Each end wall of a bomb disposal robot needs a mount for a driving camera and two lamps, all looking straight out. The camera is a sealed barrel of 19 mm diameter, seated at least 6 mm deep; the lamps are 8.5 mm, seated at least 5 mm deep. Beyond those depths the camera's rim stands out 1 mm more, and a lamp's dome 1.3 mm. All their leads enter the hull by one 10 mm hole in the 3 mm wall, whose grommet is 13 mm across and stands 1.5 mm proud. Neighbouring fittings leave a space 60 mm wide, from 21 mm below that hole to 31 mm above it. The robot is hosed down and bumps into door frames. Make 200 a year.

The mount has to shield three small barrels and bring their leads to one hole. I mill it from both sides of a 6061 block, 56 x 46 x 12 mm, and anodise it. The camera's seat lies straight over the wall's hole, and the lamps sit 16 mm higher, 11 mm to each side.

A pocket 2.5 mm deep in the back clears the grommet by 1 mm and lets the lamps' leads cross to the hole. Behind the camera 1.5 mm of metal remains as a ledge, with a 10 mm way through it; the lamps have 4.5 mm ways. The leads are potted there, which keeps water out. Six M3 x 16 screws press the rim onto sealant, and a 1 mm chamfer takes the sharp edge off the front.

The block's thickness shields the barrels from a bump. In a 10 mm block, with seats 6 mm and 5 mm deep, the camera would stand 1 mm in front of the face and the lamps 1.3 mm, so the corner of a door frame could strike them before the metal. At 12 mm the camera's seat is 8 mm deep and the lamps' 7 mm; the camera lies 1 mm below the face and the lamps 0.7 mm.

The model, in CadQuery:

```python
"""Camera bezel. The origin is the middle of its back, which lies on the wall; y is up, z looks out, and the wall's hole is at (0, -4)."""

import cadquery as cq

CLEAR = {2: 2.4, 2.5: 2.9, 3: 3.4, 4: 4.5, 5: 5.5, 6: 6.6, 8: 9}  # ISO 273, medium
LEAD_IN = 0.4
BEZEL_W = 56
BEZEL_H = 46
BEZEL_T = 12
BEZEL_SCREWS, BEZEL_LAMPS, BEZEL_EYE = [(x, y) for x in (-22.5, 22.5) for y in (16, 8, -16)], [(-11, 12), (11, 12)], (0, -4)
EYE_D, EYE_L, LAMP_D, LAMP_L = 19, 6, 8.5, 5  # sealed wide-angle cameras and their lamps
EYE_SUNK = 2  # their seats are that much deeper, so that a bump meets the bezel's face first


def block(x0, x1, y0, y1, z0, z1, r):
    return (
        cq.Workplane("XY", origin=((x0 + x1) / 2, (y0 + y1) / 2, z0))
        .rect(x1 - x0, y1 - y0)
        .extrude(z1 - z0)
        .edges("|Z")
        .fillet(r)
    )


def eye_seats(body, eye, lamps):
    """Seats for a sealed camera and its lamps, with ways behind them in which the leads are potted."""
    for spots, d, length, way in (([eye], EYE_D, EYE_L, 10), (lamps, LAMP_D, LAMP_L, 4.5)):
        body = (
            body.faces(">Z")
            .workplane(origin=(0, 0, 0))
            .pushPoints(spots)
            .cboreHole(way, d, length + EYE_SUNK)
        )
    # the seats' lead-ins
    mouths = cq.selectors.BoxSelector((-16, -12, BEZEL_T - 0.1), (16, 17, BEZEL_T + 0.1))
    return body.edges(mouths).chamfer(LEAD_IN)


bezel = block(-BEZEL_W / 2, BEZEL_W / 2, -BEZEL_H / 2, BEZEL_H / 2, 0, BEZEL_T, 4)
bezel = bezel.faces(">Z").edges().chamfer(1)
bezel = bezel.cut(block(-16, 16, -12, 17, 0, 2.5, 4.5))  # room for the lamps' leads
bezel = eye_seats(bezel, BEZEL_EYE, BEZEL_LAMPS)
bezel = bezel.faces(">Z").workplane(origin=(0, 0, 0)).pushPoints(BEZEL_SCREWS).hole(CLEAR[3])

result = bezel
```
